In a small printer the steppers hang on plates that stand off from the frame. Each plate needs two posts that also fix where the motor's pinion meets its gear. There are four in a printer, 1,600 a year. Frame and motor plate are both 1.5 mm steel, with reamed 5 mm holes opposite each other, and their facing sides are 23.5 mm apart. M3 screws with 0.5 mm washers are at hand, and both outer faces can be reached. Gear teeth push sideways with up to 56 N on a plate that carries two motors. The gears' centre distance has 0.1 mm of play to spare.

A plain threaded spacer would leave the motor wherever its clearance holes let it sit. So each end gets a spigot of 4.96 mm for the reamed holes. The play is 0.04 at each end, which can shift the motor by 0.04 in all, inside the 0.1 allowed.

The body is 8 mm across and 23.5 long, and its shoulders set the gap. If one post took half the push as a cantilever, it would see 28 x 23.5 = 658 N mm, about 13 MPa beside the thread.

The spigots are 1.3 long, 0.2 shorter than the plates are thick, so the washers clamp the plate and not the post. Each end is tapped M3, 6 mm deep. It is turned from stainless bar, which needs no plating on the spigots.

The part in FreeCAD (millimetres):

```python
"""Motor post."""

import FreeCAD as App
import Part
from FreeCAD import Vector

T = 1.5  # frame and base
STUD_D = 4.96
LOCATOR_D = 8
LOCATOR_L = T - 0.2
MOTOR_POST_L = 25


def stepped(*steps, edge=0.3):
    """Steps of (diameter, length), with the outer corners chamfered."""
    points, z, sizes = [], 0, [0, *[d for d, _ in steps], 0]
    for (d, length), before, after in zip(steps, sizes, sizes[2:]):
        points += [(d / 2 - edge, z), (d / 2, z + edge)] if d > before else [(d / 2, z)]
        z += length
        points += [(d / 2, z - edge), (d / 2 - edge, z)] if d > after else [(d / 2, z)]
    return points


STUD_THREAD = 6

outside = stepped((STUD_D, LOCATOR_L), (LOCATOR_D, MOTOR_POST_L - T), (STUD_D, LOCATOR_L))
top = outside[-1][1]

section = [Vector(r, 0, z) for r, z in [(0, 0), *outside, (0, top), (0, 0)]]
pillar = Part.Face(Part.makePolygon(section)).revolve(Vector(0, 0, 0), Vector(0, 0, 1), 360)

for z in (0, top):
    pillar = pillar.cut(Part.makeCylinder(3 / 2, 2 * STUD_THREAD, Vector(0, 0, z - STUD_THREAD)))

result = pillar
Part.show(result)
```
